When a drone's parachute opens, its cords pull on a steel eyelet above the body. This part carries that pull down to the frame; 60 a year. Datum: its axis, with z = 0 on the frame plate's upper face.

- The eyelet's shoulder, 14 mm across, sits at z = 47.7. Below it are an M10 stud, 12 mm long, and a swivelling end fitting 7.5 mm across that reaches 20 mm under the shoulder.
- The cords leave at z = 54.7. Pull: 500 N in any direction, at worst sideways.
- The plate is aluminium, 3 mm thick, with M4 nuts at (±11, ±11).
- Above z = 7 other equipment leaves 15 mm ahead of the axis and 17 mm behind it.
- A foam ring, 22 mm outside and 14 mm inside, lies on its top against the body shell.
- The eyelet is screwed in from outside, after the shell is on.

The sideways pull decides the shape. It bends the post most at its foot: 500 N × 49 mm = 24.5 N m, which in a 20 mm round is 31 MPa. 6061-T6 yields at over 240 MPa, so aluminium is enough and steel would only add mass. The piece is round, so it is turned and tapped from bar; only the flange's holes need a jig.

The flange is 40 mm across and 4 mm thick, which with M4 button heads stays under the equipment at z = 7. Its width holds the screw load down: tipping about its edge, the farthest screw takes at most about 500 N, when the cords pull sideways and a little upward. A 1.5 mm cone at the foot eases the corner where the stress is highest.

The M10 thread is 18 mm deep and its drilled hole 24 mm. The stud fills 12 mm, and the 8.5 mm hole below leaves the 7.5 mm end fitting free to swivel. The flat top carries both the eyelet's shoulder and the foam ring.

The part in OpenSCAD (millimetres):

```openscad
// Bridle post.

$fn = 96;
eps = 0.01;

CLEAR_M4 = 4.5;  // for screws
PITCH_M10 = 1.5;
UPPER_T = 3;
ROOT_Z = 167;
BLOCK_H = 30;
BLOCK_Z = ROOT_Z - BLOCK_H / 2;
UPPER_Z = BLOCK_Z + BLOCK_H;
DECK = UPPER_Z + UPPER_T;
EYELET_Z = 237;
EYELET_PANEL = 1.5;
EYELET_THREAD = 10;
BRIDLE_SEAL_GAP = 2.8;  // between the post and the shell

// takes the parachute's pull from the eyelet to the upper plate
POST_D = 20;
POST_FLANGE = 40;
POST_T = 4;
POST_CHAMFER = 0.5;
POST_FOOT = 1.5;
POST_THREAD = 18;
POST_SCREWS = 31;  // bolt circle diameter
POST_H = EYELET_Z - EYELET_PANEL - BRIDLE_SEAL_GAP - DECK;

module bolt_circle(diameter) {
    for (a = [45 : 90 : 315])
        rotate([0, 0, a])
            translate([diameter / 2, 0, 0])
                children();
}

// Blind thread along -z, drilled four pitches deeper.
module tap_hole(thread, pitch, depth) {
    translate([0, 0, -depth])
        cylinder(d = thread, h = depth + eps);
    translate([0, 0, -depth - 4 * pitch])
        cylinder(d = thread - pitch, h = depth + 4 * pitch + eps);
}

module post() {
    r = POST_D / 2;
    c = POST_CHAMFER;
    difference() {
        rotate_extrude()
            polygon([
                [0, 0],
                [POST_FLANGE / 2, 0],
                [POST_FLANGE / 2, POST_T - c],
                [POST_FLANGE / 2 - c, POST_T],
                [r + POST_FOOT, POST_T],
                [r, POST_T + POST_FOOT],
                [r, POST_H - c],
                [r - c, POST_H],
                [0, POST_H]
            ]);
        translate([0, 0, POST_H])
            tap_hole(EYELET_THREAD, PITCH_M10, POST_THREAD);
        bolt_circle(POST_SCREWS)
            translate([0, 0, -eps])
                cylinder(d = CLEAR_M4, h = POST_T + 2 * eps);
    }
}

post();
```
